Please design the holder for the suction tube on our granulator's regrind bin, 300 a year. The operator pulls the tube out for cleaning and puts it back without tools.

The datum is the outer face of the bin's front, a 1.5 mm stainless sheet, on the axis of its 38.6 mm hole. The tube is 38 mm outside. It ends 68.5 mm in front of the sheet, and a hose needs the last 35 mm of it. Inside the bin, the tube's lower side runs on for 118 mm, with 4.5 mm between it and the floor, and must not drop onto it.

The hose tugs at the tube when the loader starts or someone moves it. Regrind dust gets everywhere, and the bin is washed, so the part must neither rust nor shed paint.

The thin front can't guide a tube by itself, so I give it a turned sleeve of stainless steel 304, welded on and left bare. Hollow bar saves boring out most of the metal.

The sleeve is 30 mm long, which leaves the hose 38.5 mm of tube. Its bore is 38.3 mm, so the tube slides by hand. That play lets the tube's lower side droop by about 118 × 0.3/30 = 1.2 mm inside the bin, well short of the 4.5 mm to the floor.

An M6 hole, 22 mm from the sheet, takes a wing screw that clamps the tube. The body is 50 mm across there, and its 5.85 mm wall gives nearly six turns of thread. Toward the bin, an 8 mm long neck is turned down to 44 mm. Its 2.85 mm wall suits a seam on 1.5 mm sheet better than the full body would. The outer rims have 0.5 mm chamfers.

CAD program (build123d, mm):

```python
"""Tube socket. Its neck is welded to the bin; the suction tube slides in it, and pulls out for cleaning."""

from build123d import *

TUBE_D = 38
SOCKET_D, SOCKET_L, SOCKET_NECK, SOCKET_SCREW_Z, TUBE_PLAY = 50, 30, (44, 8), 22, 0.3
WING_SCREW = 6
UP, DOWN = (Align.CENTER, Align.CENTER, Align.MIN), (Align.CENTER, Align.CENTER, Align.MAX)
CUT = Mode.SUBTRACT
X = Vector(1, 0, 0)


def spot(point, way):
    """The place of a hole or fastener: way points out of the face."""
    return Plane(point, z_dir=way).location


def drill(places, d, depth):
    with Locations(*places):
        Cylinder(d / 2, depth, align=DOWN, mode=CUT)


def disc(d, z0, z1, mode=Mode.ADD):
    with Locations((0, 0, min(z0, z1))):
        Cylinder(d / 2, abs(z1 - z0), align=UP, mode=mode)


def end_rims(builder, z):
    """The round edges at one height of a turned piece, smallest first."""
    return builder.edges().filter_by(GeomType.CIRCLE).filter_by_position(Axis.Z, z - 0.01, z + 0.01).sort_by(SortBy.RADIUS)


SOCKET_TAP = spot((SOCKET_D / 2, 0, SOCKET_SCREW_Z), X)

neck_d, neck_l = SOCKET_NECK
with BuildPart() as socket:
    disc(neck_d, 0, neck_l)
    disc(SOCKET_D, neck_l, SOCKET_L)
    disc(TUBE_D + TUBE_PLAY, 0, SOCKET_L, CUT)
    chamfer(end_rims(socket, SOCKET_L), 0.5)
    drill([SOCKET_TAP], WING_SCREW, SOCKET_D / 2)

result = socket.part
```
